The drive electronics in a robot arm's joint sit under a removable plastic cap, and the seam between cap and housing must keep out rain and dust (IP54) from -20 to 40 °C. The housing is a round barrel, 122 mm across with a 4 mm wall, cut off on a plane tilted 16 degrees from square; the cap's rim matches it, except where the seam comes nearest the cap's top: there the cap tapers, and its outer edge lies 1 mm further in than the housing's, measured along the seam. With its three M3 screws tight, the cap stands 2 mm off the housing, measured square to the seam. The seal must stay on the housing when the cap is taken off for service. We build 120 of these joints a year.

A tilted cut through a round barrel is an ellipse, longer than the barrel's diameter by 1 / cos 16°, or 4 percent. A round ring would hang off the wall at the long ends, so the gasket is cut as an ellipse: 126.3 by 121.4 mm outside and 118.6 by 114 mm inside.

The material is closed-cell foam, 3 mm thick and pressed to 2 mm. A third of squeeze follows a plastic rim that is not quite flat, and is soft enough for three small screws. An O-ring would need a groove, for which a 4 mm wall has little room.

The inner edge follows the wall's inner edge. The outer edge stays 0.3 mm inside the barrel's skin, so that the foam does not stand out past the housing. Where the cap tapers, up to 0.7 mm of foam shows beyond the cap's edge; about 3 mm of its width is still pressed there, which is enough to seal. An adhesive back keeps it on the housing. Laser cutting needs no die at this number.

The part in OpenSCAD (millimetres):

```openscad
// Large gasket.

$fn = 240;

SLANT = 16;  // of the seam between housing and cap
GASKET = 3;
r = 61;
wall = 4;
eps = 0.01;

stretch = 1 / cos(SLANT);

scale([stretch, 1, 1])
    difference() {
        cylinder(r = r - 0.3, h = GASKET);
        translate([0, 0, -eps])
            cylinder(r = r - wall, h = GASKET + 2 * eps);
    }
```
